We need the upper-arm bone of a small robot, 20,000 a year. It carries the shoulder servo and the elbow's bearing. The datum is the shoulder axis: x runs down the arm, y outward, z along the axis.

The shoulder servo is fixed in the piece by M2 threads at (23.5, ±7) in 5 mm bosses, whose ends stand at z = ±21.85. Its flanks lie at y = ±11, and cables are clamped to the inner one, so that side stays open.

The elbow axis is at x = 47. Its horn face is at z = +22, with an 8.1 mm pilot, a 2.1 mm pin at x = 39.5 and four M2 threads at 45° on a 15 mm circle. A 7.9 mm journal stands opposite, with its flange from z = -24; in the other arm they change places. Stall torque is 1.86 N m.

With the arm overhead, the shoulder bracket fills the outer side up to x = 14. With the elbow bent 90° outward, the forearm comes up to x = 29 there.

A cover rests on a face at y = 13.5, with 2 mm pegs at x = 23.5, z = -14, 0 and 14. It also stands on edges at y = 9.7 and hooks under edges at y = -11.

Two cheeks and a short bridge on the outer side do the job, and leave the cable side open. I stamp the link from 1.5 mm 5052-H32 in a progressive die.

The bridge must fit between the shoulder bracket at x = 14 and the bent forearm at x = 29, so it runs from 19 to 28. Its inner face is at y = 12, 1 mm off the servo. Three 2.2 mm holes take the cover's pegs.

The cheeks stand 44 mm apart, which leaves 0.15 mm beside each boss. With 1.5 mm sheet, the far one ends 0.5 mm short of the journal's flange. A peg half sheared out beside each screw hole stops the servo in the right place while the screws go in.

Each cheek is 20.7 mm deep, from y = -11 to 9.7, to suit the cover. If the horn's cheek takes the whole 1.86 N m, the stress at its screw holes is about 21 MPa, far below yield. The elbow end is rounded about the axis.

The part in CadQuery (millimetres):

```python
"""Elbow link."""

import math
import cadquery as cq

RIGHT, LEFT = -1, 1
UPPER_ARM = 47
SPAN = 44  # between the insides of the cheeks; the horn's face lies on one of them
SERVO_BOSS_D = 5
BOSS_HOLES = [(23.5, -7), (23.5, 7)]
HORN_CIRCLE = 7.5
BUSH_D = 8
BUSH_PLAY = 0.2
SHEET, BEND_R = 1.5, 1.5
BEND = SHEET + BEND_R
EYE = 11  # radius of a cheek round its axis
M2_FREE = 2.2
STOP_D = 2
HALF_SHEAR = 0.9


def circle_of(radius, angles, x=0.0):
    return [(x + radius * math.cos(math.radians(a)), radius * math.sin(math.radians(a))) for a in angles]


HORN_SCREWS = circle_of(HORN_CIRCLE, (45, 135, 225, 315), UPPER_ARM)
PIN_AT = (UPPER_ARM - HORN_CIRCLE, 0)  # the horn's pin points along the link that it drives
SERVO_STOPS = [(x + (SERVO_BOSS_D + STOP_D) / 2, y) for x, y in BOSS_HOLES]

ARM_WEB, ARM_WEB_START, ARM_WEB_LENGTH, ELBOW_EDGE = 13.5, 19, 9, 9.7
ELBOW_PEGS = [(23.5, z) for z in (-14, 0, 14)]
ARM_WEB_END = ARM_WEB_START + ARM_WEB_LENGTH
# corners of a cheek (x, y, corner radius)
CHEEK = [
    (ARM_WEB_END, ELBOW_EDGE, 0.5),
    (UPPER_ARM + EYE, ELBOW_EDGE, EYE - 1),
    (UPPER_ARM + EYE, -EYE, EYE - 0.5),
    (ARM_WEB_START, -EYE, 3),
]

# the link's side view, as a solid block
link = (
    cq.Workplane("XY")
    .polyline([(ARM_WEB_START, ARM_WEB), (ARM_WEB_END, ARM_WEB), *[(x, y) for x, y, _ in CHEEK]])
    .close()
    .extrude(SPAN / 2 + SHEET, both=True)
)
for x, y, radius in CHEEK:
    link = link.edges(cq.selectors.NearestToPointSelector((x, y, 0))).fillet(radius)
link = link.edges("|X and >Y").fillet(BEND)

# the space between the cheeks, under the web
inside = (
    cq.Workplane("XY", origin=(0, ARM_WEB - SHEET, 0))
    .box(100, 50, SPAN, centered=(True, False, True))
    .translate((UPPER_ARM, -50, 0))
    .edges("|X and >Y")
    .fillet(BEND_R)
)
link = link.cut(inside)

# the holes by which a cheek takes a servo's bosses, and either a horn or an idler bush
link = link.cut(
    cq.Workplane("XY")
    .pushPoints([*BOSS_HOLES, *HORN_SCREWS, PIN_AT])
    .circle(M2_FREE / 2)
    .extrude(SPAN, both=True)
)
link = link.cut(
    cq.Workplane("XY").center(UPPER_ARM, 0).circle((BUSH_D + BUSH_PLAY) / 2).extrude(SPAN, both=True)
)

# holes in the web
link = link.cut(
    cq.Workplane("XZ", origin=(0, ARM_WEB + SHEET, 0))
    .pushPoints(ELBOW_PEGS)
    .circle(M2_FREE / 2)
    .extrude(3 * SHEET, both=True)
)

# pegs inside both cheeks, against which a servo's bosses come to rest
for side in (RIGHT, LEFT):
    pegs = (
        cq.Workplane("XY", origin=(0, 0, side * SPAN / 2))
        .pushPoints(SERVO_STOPS)
        .circle(STOP_D / 2)
        .extrude(-side * HALF_SHEAR)
    )
    # each peg leaves a pit behind it
    link = link.union(pegs).cut(pegs.translate((0, 0, side * SHEET)))

result = link
```
